A stainless tube, 8 outside, sprays water onto the roller brush of a floor scrubber robot. It lies loose in round holes in two end plates, so nothing stops it turning, and then its jets miss. Design the small piece that fixes its angle at one end.

Datum: the tube's axis where it leaves the end plate's outer face. A 4.2 tapping screw, pan head 8 across, enters that face 6 ahead of the axis and 12 below it. It is there anyway, to hold the plate. A second one like it sits 8 behind the axis and 7.5 above it.

A push-in fitting 13 across goes on the tube just outside your piece and needs all the tube it can get, so take no more than 2 mm of its length. A tug on the feed tube can put 0.3 N m on the spray tube. Water and detergent are always present. The jets' angle is set in a fixture when your piece is joined to the tube. 1,500 a year.

The screw is already there, 13.4 mm from the tube's axis, so a flat link between the two does the job. The torque of 0.3 N m becomes 0.3 / 0.0134 = 22 N at the screw, which a thin plate takes easily.

I cut it by laser from 1.5 mm stainless 304. That leaves the fitting its length of tube, and the same family of steel as the tube welds cleanly and needs no coating. There are no bends.

The outline is a slot shape 13 wide and 26.4 long. The tube's hole is 8.1, close enough for a neat weld, with about 2.4 mm of metal round it. The seam is fused from the outer face without filler, and stands no more than 0.5 mm proud: a thicker bead there would take the fitting's tube, and one on the inner face would hold the link off the end plate. The screw's hole is 4.5. The fitting's edge stays 2.9 mm clear of the screw's head, so both can be fitted side by side. The second screw's head is nearer: link and fitting each clear it by 0.5 mm, so the link can't grow wider round the tube. The link carries no angle of its own: the fixture turns the tube to its aim before welding.

CAD program (CadQuery, mm):

```python
"""Spray lug. Welded to the spray tube and held under a screw of the end plate, it keeps the jets' aim.

Drawn where it sits in the robot: the brief's datum is at x = 200, y = 133, z = 64. +x points out of the end plate, to the robot's left; -y is ahead and +z is up.
"""

import math

import cadquery as cq

CLEAR = {2.2: 2.5, 2.9: 3.2, 3.5: 3.9, 4.2: 4.5, 3: 3.4, 4: 4.5, 5: 5.5, 6: 6.6, 8: 8.4, 10: 10.5}
SHEET = 3
HOOD_HALF = 197
HOOD_PORTS = [(127, 52, 0), (141, 71.5, -90), (203, 72.5, -135)]  # the end plate's screws: y, z, and an angle that this part doesn't use
PLATE_X = HOOD_HALF + SHEET
SPRAY = (133, 64)
SPRAY_D = 8
LUG_T = 1.5


def side_plane(x, at=(0, 0)):
    """Seen from the left: y, z."""
    return cq.Workplane("YZ", origin=(x, *at))


screw = HOOD_PORTS[0][:2]
dy, dz = SPRAY[0] - screw[0], SPRAY[1] - screw[1]

lug = (
    side_plane(PLATE_X)
    .moveTo(screw[0] + dy / 2, screw[1] + dz / 2)
    .slot2D(math.hypot(dy, dz) + SPRAY_D + 5, SPRAY_D + 5, math.degrees(math.atan2(dz, dy)))
    .moveTo(*SPRAY)
    .circle((SPRAY_D + 0.1) / 2)
    .moveTo(*screw)
    .circle(CLEAR[4.2] / 2)
    .extrude(LUG_T)
)

result = lug
```
